This part carries one driven wheel of an indoor balancing robot on the robot's side plate. Distances run outward from the plate's inner face.

- Plate: 6 mm thick, with a 54.4 mm hole and four 5.5 mm holes on a 65 mm circle.
- Bearings: two 6004 (20 x 42 x 12) side by side, from 17 to 41 mm. They go in from the motor's side.
- A loose sleeve, 41.9 mm across, holds them from behind. It is shut in by the motor's plate, which lies at -10 mm and has M5 threads on the same 65 mm circle.
- The wheel's hub widens to 44 mm across at 46 mm; nearer in it is 27 mm across.
- Load: 430 N at the wheel's middle, 53 mm out, with 100 N sideways at the tyre's 160 mm radius.
- Twenty a year.

Both bearings need one straight, round seat, so I turn the block from 6061-T6 bar in a single piece. The bore is 42 mm for 51 mm, open toward the motor. A 3 mm lip with a 36 mm opening stops the outer rings and stays clear of the hub.

The side push gives 100 x 160 / 12 = 1.3 kN on each bearing, and the weight adds 430 x 30 / 12 = 1.1 kN on the outer one. Over a 42 x 12 seat that is under 5 MPa, so aluminium is ample.

The nose is 54 mm across, which centres it in the plate and leaves a 6 mm wall. It ends at 44 mm, 2 mm short of the wide part of the hub. The flange, 78 mm across and 10 mm thick, fills the space between side plate and motor plate. Four 5.5 mm holes let the same M5 screws clamp all three.

The model, in build123d:

```python
"""Bearing block. z runs outward from the flange's face on the motor's plate, so the side plate's inner face is at z = 10; PLATE_X, BLOCK_X and WHEEL_BEARING_X count from the robot's middle."""

import math
from build123d import *

Z = Vector(0, 0, 1)
BELOW = (Align.CENTER, Align.CENTER, Align.MAX)
CLEAR = {2: 2.4, 2.5: 2.9, 3: 3.4, 4: 4.5, 5: 5.5, 6: 6.6, 8: 9}  # clearance holes
LEAD_IN = 0.5
PLATE_X = 194
BLOCK_X, BLOCK_NOSE, BLOCK_FLANGE, BLOCK_CIRCLE = PLATE_X - 10, 54, 78, 65
WHEEL_BEARING, WHEEL_BEARING_X = (20, 42, 12), 211  # 6004, two side by side
BLOCK_OUT = [(BLOCK_FLANGE, PLATE_X - BLOCK_X), (BLOCK_NOSE, 44)]
BLOCK_IN = [(WHEEL_BEARING[1], WHEEL_BEARING_X + 2 * WHEEL_BEARING[2] - BLOCK_X), (36, 3)]


def sin(degrees):
    return math.sin(math.radians(degrees))


def cos(degrees):
    return math.cos(math.radians(degrees))


def facing(point, way, x_dir=None):
    """A place whose z points that way."""
    return Plane(point, x_dir=x_dir, z_dir=way).location


def ring_of(circle, count, start=45):
    return [(circle / 2 * cos(start + k * 360 / count), circle / 2 * sin(start + k * 360 / count)) for k in range(count)]


def on_face(points, z, way=1):
    """Places on a level face, looking up or down."""
    return [facing((x, y, z), Z * way) for x, y in points]


def drill(spots, d, depth):
    with Locations(*spots):
        Cylinder(d / 2, depth, align=BELOW, mode=Mode.SUBTRACT)


def contour(steps, bore_of=None):
    """(radius, z) along the diameters and lengths of a turned piece, with a lead-in at each outer edge and each mouth; bore_of: the piece's length, if this is its bore."""
    way, z, points = -1 if bore_of else 1, 0, []
    air = math.inf if bore_of else 0
    sizes = [air, *(d for d, _ in steps), 0 if bore_of and sum(length for _, length in steps) < bore_of else air]
    for k, (d, length) in enumerate(steps):
        for end in (0, 1):
            at, beside = z + end * length, sizes[k + 2 * end]
            lead = LEAD_IN if beside == air else 0 if bore_of else min(LEAD_IN, (d - beside) / 2)
            edge = [(d / 2 - way * lead, at), (d / 2, at + LEAD_IN * (1 - 2 * end))] if lead > 0 else [(d / 2, at)]
            points += edge[:: 1 - 2 * end]
        z += length
    return list(dict.fromkeys((round(r, 4), z) for r, z in points))


def turn(outside, inside):
    """Revolves a turned piece about z; a bore that is shorter than the piece is blind."""
    outer = contour(outside)
    bore = contour(inside, outer[-1][1])
    if bore[-1][1] < outer[-1][1]:
        bore += [(0, bore[-1][1]), (0, outer[-1][1])]
    with BuildSketch(Plane.XZ) as half:
        Polygon(*outer, *bore[::-1], align=None)
    revolve(half.sketch, Axis.Z)


with BuildPart() as housing:
    turn(BLOCK_OUT, BLOCK_IN)
    drill(on_face(ring_of(BLOCK_CIRCLE, 4), 0, -1), CLEAR[5], BLOCK_OUT[0][1])

result = housing.part
```
